The planet cage and output shaft of a 10:1 reducer carry 80 N m in an emergency, 1,000 N at the shaft's middle and 800 N axially either way. In mm from the rear face: a 50 × 65 × 7 bearing from 0; three planets, 30 across, from 9 to 20, on centres 18.28 from the axis, with washers standing 0.5 proud of each face; their pins, from 0 to 26, 8.52 thick for the first 8 and then 8; a 9 mm sun up to 20.25, and its hub, 22 across, up to 1.6; a 25 × 52 × 15 bearing from 30.5, held both ways; a 25 × 40 × 5 seal from 47; a pulley on 19 h6 from 55.5 to 85.5, with a 6 × 6 × 22 key and an M6 end screw. The housing's bore is 56 up to 24.5, then 52, with a circlip from 28.

Cage and shaft are one piece, so no joint has to carry the 80 N m. It is turned from tempered 42CrMo4 bar, with the journals ground and the seal's track hardened.

Three windows let the planets in from the side. Each is 12.2 mm long: 11 for the planet, 1 for the washers and 0.2 of play. At 33 mm wide, its 3.2 mm corners still clear the planet's edges. Three webs remain between the cheeks.

The rear journal lies outside the pin seats, with 2.5 mm of steel between, and so takes no length of its own. The rear seats are 8.5 mm, so that a pin's 8 mm raceway passes untouched; the front seats are 7.96 and grip the tip. Each ends in a floor that stops the pin, with a 4 mm hole to drive it out.

A 31 mm shoulder and a circlip groove hold the front bearing. The seal's track is 24.9 mm, so the bearing slides over it without scratching.

CAD program (FreeCAD, mm):

```python
"""Carrier."""

import math
import FreeCAD as App
import Part
from FreeCAD import Vector

ADAPTER_LENGTH = 43
RING_LENGTH = 30
FLANGE_THICK = 11
PILOT_LENGTH = 15
SHOULDER_D, SHOULDER_LENGTH = 24.5, 3.5
SHAFT_D, SHAFT_LENGTH = 19, 30  # h6
BREAK = 0.3  # lead-in on the pilot and the shaft
SEAT = 0.01  # k5 in a bearing's bore
CHAMFER = 0.5
GAP = 0.5  # where two pieces must not touch
MODULE = 0.6
HELIX = 10
SUN_TEETH, PLANET_TEETH = 12, 48
PLANETS = 3
FACE_WIDTH = 11  # one axial pitch
OVERHANG = 0.25  # of sun and ring, beyond each side of the planets
CROSS_MODULE = MODULE / math.cos(math.radians(HELIX))
ORBIT_R = CROSS_MODULE * (SUN_TEETH + PLANET_TEETH) / 2
REAR_BEARING = (50, 65, 7)  # 6810, free to slide in its bore, so that it takes no thrust
FRONT_BEARING = (25, 52, 15)  # 6205, held both ways on both rings
OUTPUT_SEAL = (25, 40, 5)  # type TC
TRACK_D = 24.9  # under the output seal, within the 25 h11 of DIN 3760; the front bearing passes over it without touching
OUTPUT_CIRCLIP_THICK = 2  # DIN 472, 52
SHAFT_CIRCLIP_GROOVE_D, SHAFT_CIRCLIP_GROOVE_WIDTH, SHAFT_CIRCLIP_THICK = 23.9, 1.3, 1.2  # DIN 471, 25
SHIM_THICK = 0.5  # each is picked to drive its retaining rings against the far walls of their grooves
WASHER_THICK = 1
WASHER_SEAT = 0.5
PLANET_END_PLAY = 0.2
MOTOR_SHAFT_LENGTH = 40
M6_D, M6_PITCH = 6, 1
REAM_STOCK, REAM_RUN_OUT = 0.2, 0.6
DRILL_POINT = 140
REAR_SPIGOT = 11
SEAL_STOP = 1
CARRIER_D, FRONT_CHEEK_D, FRONT_SHOULDER_D = 54, 50, 31
NOSE_ROOM_D, SUN_ROOM_D = 24, 12
WINDOW_WIDTH, WINDOW_R = 33, 3.2
PIN_D = 8
PIN_LENGTH = 26
FRONT_SEAT_D, REAR_SEAT_D, KNOCK_OUT_D = 7.96, 8.5, 4  # seats H8; the raceway passes the rear seat without touching
KEY_WIDTH, KEY_LENGTH, KEYSEAT_DEPTH = 6, 22, 3.5  # DIN 6885 A
KEYSEAT_WIDTH = KEY_WIDTH - 0.02  # P9
END_THREAD_DEPTH, END_HOLE_DEPTH, END_CONE_D = 16, 20, 8  # DIN 332 D M6 with a plain countersink
SHANK_LENGTH = 7.5
SUN_HEAD = 0.6
RING_AT = ADAPTER_LENGTH
FLANGE_AT = RING_AT + RING_LENGTH
PILOT_AT = FLANGE_AT + FLANGE_THICK
SHOULDER_AT = PILOT_AT + PILOT_LENGTH
SHAFT_AT = SHOULDER_AT + SHOULDER_LENGTH
TIP_AT = SHAFT_AT + SHAFT_LENGTH
GEARS_AT = 56
CAGE_END_AT = 71
SUN_HEAD_AT = MOTOR_SHAFT_LENGTH + GAP
SHANK_AT = SUN_HEAD_AT + SUN_HEAD
NECK_AT = SHANK_AT + SHANK_LENGTH
TEETH_END_AT = GEARS_AT + FACE_WIDTH + OVERHANG
ADAPTER_END_AT = RING_AT + REAR_SPIGOT
REAR_BEARING_AT = ADAPTER_END_AT - REAR_BEARING[2]
OUTPUT_SEAL_AT = SHOULDER_AT - OUTPUT_SEAL[2]
ABUTMENT_AT = OUTPUT_SEAL_AT - SEAL_STOP - GAP
FRONT_BEARING_AT = ABUTMENT_AT - FRONT_BEARING[2]
OUTPUT_SHIM_AT = FRONT_BEARING_AT - SHIM_THICK
OUTPUT_CIRCLIP_AT = OUTPUT_SHIM_AT - OUTPUT_CIRCLIP_THICK
SHAFT_GROOVE_AT = ABUTMENT_AT + SHAFT_CIRCLIP_THICK - SHAFT_CIRCLIP_GROOVE_WIDTH
CHEEK_AT = REAR_BEARING_AT
CHEEK_END_AT = OUTPUT_CIRCLIP_AT - GAP
WINDOW_AT = GEARS_AT + FACE_WIDTH / 2
WINDOW_HEIGHT = FACE_WIDTH + 2 * (WASHER_THICK - WASHER_SEAT) + PLANET_END_PLAY
NOSE_ROOM_END_AT = NECK_AT + 1
SUN_ROOM_END_AT = TEETH_END_AT + 1
KEY_AT = SHAFT_AT + SHAFT_LENGTH / 2
PLANET_ANGLES = [360 * k / PLANETS for k in range(PLANETS)]
ORIGIN, AXIS = Vector(0, 0, 0), Vector(0, 0, 1)


def point_length(drill_d):
    return drill_d / 2 / math.tan(math.radians(DRILL_POINT / 2))


def contour(datum, *corners):
    """A turned contour as (diameter, z), with z from the station datum.

    A corner is (diameter, station), or (diameter, station, chamfer); a chamfer may be (radial, axial).
    The first and the last point say only where the end faces run.
    """
    points = []
    for before, (d, z, *cut), after in zip(corners, corners[1:], corners[2:]):
        if not cut:
            points.append((d, z - datum))
            continue
        radial, axial = cut[0] if isinstance(cut[0], tuple) else cut * 2
        for other_d, other_z, *_ in (before, after):
            if other_z == z:
                points.append((d + math.copysign(2 * radial, other_d - d), z - datum))
            else:
                points.append((d, z - datum + math.copysign(axial, other_z - z)))
    return points


def half_section(outside, bore=None):
    """The face between two contours, to revolve about Z; without a bore it reaches the axis."""
    bore = bore or [(0, outside[0][1]), (0, outside[-1][1])]
    points = [Vector(d / 2, 0, z) for d, z in outside + bore[::-1]]
    return Part.Face(Part.makePolygon(points + points[:1]))


def band(bore, outside, start, width):
    """The section of a groove or a flat ring."""
    return half_section([(outside, start), (outside, start + width)], [(bore, start), (bore, start + width)])


def clip_groove(groove_d, groove_width, seat_d, start):
    """The section of a circlip's groove, in a bore or on a shaft."""
    return band(*sorted((groove_d, 2 * seat_d - groove_d)), start, groove_width)


def blind_hole(d, depth, drill_d, drill_depth, mouth_d):
    """A tapped or reamed hole down from z = 0, with its countersunk mouth and the drill's run-out."""
    floor = -drill_depth - point_length(drill_d)
    wall = [(drill_d, -drill_depth), (drill_d, -depth), (d, -depth), (d, (d - mouth_d) / 2), (mouth_d, 0)]
    return half_section(wall, [(0, floor), (0, 0)]).revolve(ORIGIN, AXIS, 360)


CARRIER_OUTSIDE = contour(
    CHEEK_AT,
    (0, CHEEK_AT),
    (REAR_BEARING[0] + SEAT, CHEEK_AT, BREAK),
    (REAR_BEARING[0] + SEAT, CHEEK_AT + REAR_BEARING[2]),
    (CARRIER_D, CHEEK_AT + REAR_BEARING[2], BREAK),
    (CARRIER_D, CAGE_END_AT, CHAMFER),
    (FRONT_CHEEK_D, CAGE_END_AT),
    (FRONT_CHEEK_D, CHEEK_END_AT, CHAMFER),
    (FRONT_SHOULDER_D, CHEEK_END_AT),
    (FRONT_SHOULDER_D, FRONT_BEARING_AT),
    (FRONT_BEARING[0] + SEAT, FRONT_BEARING_AT),
    (FRONT_BEARING[0] + SEAT, SHAFT_GROOVE_AT - CHAMFER),
    (TRACK_D, SHAFT_GROOVE_AT),
    (TRACK_D, SHOULDER_AT - CHAMFER),
    (SHOULDER_D, SHOULDER_AT),
    (SHOULDER_D, SHAFT_AT, BREAK),
    (SHAFT_D - SEAT, SHAFT_AT),
    (SHAFT_D - SEAT, TIP_AT, BREAK),
    (0, TIP_AT),
)
CARRIER_BORE = contour(
    CHEEK_AT,
    (CARRIER_D, CHEEK_AT),
    (NOSE_ROOM_D, CHEEK_AT, BREAK),
    (NOSE_ROOM_D, NOSE_ROOM_END_AT),
    (SUN_ROOM_D, NOSE_ROOM_END_AT),
    (SUN_ROOM_D, SUN_ROOM_END_AT),
    (0, SUN_ROOM_END_AT),
)
PIN_BORE_D = PIN_D - REAM_STOCK
PIN_SEAT = contour(
    CHEEK_AT,
    (CARRIER_D, CHEEK_AT),
    (REAR_SEAT_D, CHEEK_AT, BREAK),
    (REAR_SEAT_D, WINDOW_AT),
    (FRONT_SEAT_D, WINDOW_AT),
    (FRONT_SEAT_D, CHEEK_AT + PIN_LENGTH - REAM_RUN_OUT),
    (PIN_BORE_D, CHEEK_AT + PIN_LENGTH - REAM_RUN_OUT),
    (PIN_BORE_D, CHEEK_AT + PIN_LENGTH),
    (KNOCK_OUT_D, CHEEK_AT + PIN_LENGTH),
    (KNOCK_OUT_D, CHEEK_END_AT),
    (0, CHEEK_END_AT),
)

end_thread = blind_hole(M6_D, END_THREAD_DEPTH, M6_D - M6_PITCH, END_HOLE_DEPTH, END_CONE_D)
pin_seat = half_section(PIN_SEAT).revolve(ORIGIN, AXIS, 360)

carrier = half_section(CARRIER_OUTSIDE).revolve(ORIGIN, AXIS, 360)
groove = clip_groove(
    SHAFT_CIRCLIP_GROOVE_D, SHAFT_CIRCLIP_GROOVE_WIDTH, FRONT_BEARING[0], SHAFT_GROOVE_AT - CHEEK_AT
)
carrier = carrier.cut(groove.revolve(ORIGIN, AXIS, 360))

# Room for the hub's nose and the sun
carrier = carrier.cut(half_section(CARRIER_BORE).revolve(ORIGIN, AXIS, 360))

# Three windows leave two cheeks and three webs
window = Part.makeBox(
    CARRIER_D / 2 + 1,
    WINDOW_WIDTH,
    WINDOW_HEIGHT,
    Vector(0, -WINDOW_WIDTH / 2, WINDOW_AT - CHEEK_AT - WINDOW_HEIGHT / 2),
)
window = window.makeFillet(WINDOW_R, [e for e in window.Edges if e.BoundBox.XLength > 1])
for angle in PLANET_ANGLES:
    carrier = carrier.cut(window.rotated(ORIGIN, AXIS, angle))

# The pins' seats lie inside the rear journal; each ends in a floor that stops its pin, with a hole to drive it out by
for angle in PLANET_ANGLES:
    carrier = carrier.cut(pin_seat.translated(Vector(ORBIT_R, 0, 0)).rotated(ORIGIN, AXIS, angle))

# Keyseat and end thread
x, r = SHAFT_D / 2, KEYSEAT_WIDTH / 2
low = KEY_AT - CHEEK_AT - KEY_LENGTH / 2
high = low + KEY_LENGTH
keyseat = Part.Wire([
    Part.LineSegment(Vector(x, r, low + r), Vector(x, r, high - r)).toShape(),
    Part.Arc(Vector(x, r, high - r), Vector(x, 0, high), Vector(x, -r, high - r)).toShape(),
    Part.LineSegment(Vector(x, -r, high - r), Vector(x, -r, low + r)).toShape(),
    Part.Arc(Vector(x, -r, low + r), Vector(x, 0, low), Vector(x, r, low + r)).toShape(),
])
carrier = carrier.cut(Part.Face(keyseat).extrude(Vector(-KEYSEAT_DEPTH, 0, 0)))
carrier = carrier.cut(end_thread.translated(Vector(0, 0, TIP_AT - CHEEK_AT)))

result = carrier.removeSplitter()
Part.show(result)
```
